To water close by, a gardener tips this part into a sprinkler's jet; at other times it stands parked out of the way. It turns on a 5 mm shoulder 14 mm to one side of the jet's axis and level with it, beside a fixed 8 mm boss whose centre is 12 mm back towards the nozzle, and a wave washer at the shoulder gives it friction. The jet is 4 mm across with up to 12.6 N of thrust, a swinging arm, whose top edge passes 6 mm above the jet's axis, sweeps up to 20 mm beyond the pivot and throws water sideways there, which must escape, and the movement should run about 100 degrees from parked to fully tipped. The yearly need is 100,000.

A thin plate in a fast jet should neither rust nor bend, and the shape is flat but for one fold. I stamp it from 1 mm stainless 304, with a 1 mm bend radius.

The roof lies 10 mm above the pivot and runs from 20 to 38 mm beyond it, past the arm's sweep. As it tips, its near edge stays 22.4 mm from the pivot and the arm's top edge comes no further out than 20.9 mm, so 1.5 mm stays free between them. It reaches 21 mm across, 7 mm past the jet's axis. Tipped 20 degrees, its underside meets the top of the 4 mm jet at 22 mm and the bottom at 33 mm, measured along the roof like its 20 to 38 mm, so the whole jet strikes it.

The side plate rises close to the pivot and arches over to the roof 15 mm up. The space below stays open for the water thrown sideways.

A gap cut in the plate round the 8 mm boss ends the movement both ways, 100 degrees apart, with no extra stop.

The jet pushes the roof up with 12.6 × sin 20° = 4.3 N, about 120 N mm at the pivot. Whether the washer's friction holds that is to be tested.

The part in OpenSCAD (millimetres):

```openscad
// Deflector flap. Pivots about y; the side plate lies at y = 0, and the roof reaches over the jet beyond the swinging arm.

$fn = 96;

SCREW_AT = 50;
SCREW_BOSS = 8;
FLAP_AT = 62;
FLAP_RISE = 10;
FLAP_FROM = 20;
FLAP_TO = 38;
FLAP_W = 21;
FLAP_TILT = 20;
FLAP_POSE = -80;  // parked; it turns the jet down by 12 to 20 degrees
FLAP_NECK = 8;  // its side plate arches over the water that the arm throws sideways
FLAP_ARCH = 15;
FLAP_STRAP = 6;
SHEET = 1;
SHEET_R = 1;
FLAP_CORNER = 4;
FLAP_PIN = 5;
eps = 0.01;

function polar(r, angle) = r * [cos(angle), sin(angle)];

FLAP_FOLD = FLAP_RISE + SHEET + SHEET_R;  // where the side plate's flat ends

// The flap's side plate from the bend's rear end round to its front end; the ends of a gap stop it on the fixed 8 mm boss.
function flap_leg() =
    let (
        clear = asin(SCREW_BOSS / 2 / (FLAP_AT - SCREW_AT)),
        upper = 180 - clear + FLAP_POSE,
        lower = 180 + clear + FLAP_TILT,
        top = FLAP_ARCH + FLAP_STRAP,
        gap = concat(
            [polar(13, lower + 14), polar(13, lower)],
            [for (k = [0:3]) polar(6, lower + (upper - lower) * k / 3)],
            [polar(13, upper)]
        )
    )
    concat(
        [[FLAP_FROM, FLAP_ARCH], [FLAP_NECK, FLAP_ARCH], [FLAP_NECK, -2], [3, -6]],
        gap,
        [[3, top], [FLAP_FROM + 3, top], [FLAP_TO, FLAP_ARCH]]
    );

module plate() {
    difference() {
        union() {
            // round the outer and inner corners
            offset(r = -SHEET_R) offset(r = 2 * SHEET_R) offset(delta = -SHEET_R)
                polygon(concat([[FLAP_FROM, FLAP_FOLD]], flap_leg(), [[FLAP_TO, FLAP_FOLD]]));
            // the fold ends stay square
            translate([FLAP_FROM, FLAP_FOLD])
                square([FLAP_TO - FLAP_FROM, SHEET_R + eps]);
        }
        circle(r = FLAP_PIN / 2 + 0.05);
    }
}

module flap() {
    rotate([90, 0, 0])
        linear_extrude(height = SHEET)
            plate();
}

module bend() {
    translate([FLAP_FROM, SHEET_R, FLAP_FOLD])
        rotate([90, 0, 90])
            linear_extrude(height = FLAP_TO - FLAP_FROM)
                intersection() {
                    difference() {
                        circle(r = SHEET_R + SHEET);
                        circle(r = SHEET_R);
                    }
                    translate([-FLAP_W, -FLAP_W])
                        square(FLAP_W);
                }
}

module roof() {
    length = FLAP_TO - FLAP_FROM;
    straight = FLAP_W - SHEET_R - FLAP_CORNER;
    translate([FLAP_FROM, SHEET_R, FLAP_RISE])
        linear_extrude(height = SHEET)
            hull() {
                square([length, straight]);
                for (x = [FLAP_CORNER, length - FLAP_CORNER])
                    translate([x, straight])
                        circle(r = FLAP_CORNER);
            }
}

union() {
    flap();
    bend();
    roof();
}
```
